Datum: the inside face of a radiator tank's wall; z points out through it.

- Brings gearbox oil through the wall into a cooler inside the tank, and carries the cooler.
- Wall: glass-filled nylon, 2.5 thick, hole 14.4, flat out to 16 from the hole's centre. It creeps when hot.
- Cooler: brass tube 18 across, its axis at z -11, with a 7 mm port facing the fitting.
- Outside the wall: a disc spring 28 x 14.2 x 1, then an M14 x 1 nut 7 thick. They clamp with 1.3 kN.
- An M10 x 1 oil connector enters from outside by 11.5, on a sealing washer 10 x 14.
- Oil 3.4 MPa; coolant outside the cooler 145 kPa, which must not leak.
- 60,000 a year, two per cooler.

The wall is the weak neighbour, so the seat inside it is 28 across, as wide as the spring outside. The 1.3 kN then squeezes the nylon at about 3 MPa and does not bend it.

Round the seat, a collar of 32 forms a step 1.15 high for a 28 x 1.5 O-ring, squeezed by 23%. The seat stops on the wall, so tightening the nut cannot crush the ring.

The M14 x 1 stud is 10.5 long: wall, spring and nut. Inside it is the M10 x 1 port, with a plain mouth 1.5 deep that clears the connector's thread run-out.

It is turned from CW617N brass bar in one chucking. A ball mill then cuts a saddle of radius 9, with 0.05 for solder. Oil pushes the fitting off the tube with 3.4 x 79 = 270 N, less than 1 MPa over the saddle.

CAD program (CadQuery, mm):

```python
"""Cooler fitting. z = 0 bears on the inside of the tank's wall; the O-ring lies round this seat, and a saddle takes the shell."""

import cadquery as cq

WALL = 2.5
COOLER_D = 18
SOLDER_GAP = 0.05
CHAMFER = 0.6
COLLAR_D, COLLAR_H, FITTING_H = 32, 5.5, 11  # the last: from the cooler's axis to the tank's wall
GLAND_H = 1.15
STUD_D = 14
PORT_D = 10
MOUTH_D, MOUTH_L = 10.5, 1.5  # the port's plain mouth clears the run-out of the connector's thread
WASHER_D = 28
WASHER_T = 1
LOCKNUT_T = 7
SEAT_D = WASHER_D  # the fitting's seat backs the tank's wall out to the disc spring's rim
STUD_L = WALL + WASHER_T + LOCKNUT_T

FITTING_LINE = [(STUD_D / 2 - CHAMFER, STUD_L), (STUD_D / 2, STUD_L - CHAMFER), (STUD_D / 2, 0), (SEAT_D / 2, 0), (SEAT_D / 2, -GLAND_H),
                (COLLAR_D / 2, -GLAND_H), (COLLAR_D / 2, -COLLAR_H)]

saddle = (
    cq.Workplane("YZ", origin=(0, 0, SOLDER_GAP - FITTING_H))
    .circle(COOLER_D / 2)
    .extrude(COLLAR_D, both=True)
)

fitting = (
    cq.Workplane("XZ")
    .polyline([*FITTING_LINE, (PORT_D / 2, -COLLAR_H), (PORT_D / 2, STUD_L)])
    .close()
    .revolve(360, (0, 0, 0), (0, 1, 0))
    .faces(">Z")
    .workplane(origin=(0, 0, STUD_L))
    .hole(MOUTH_D, MOUTH_L)
    .cut(saddle)
)

result = fitting
```
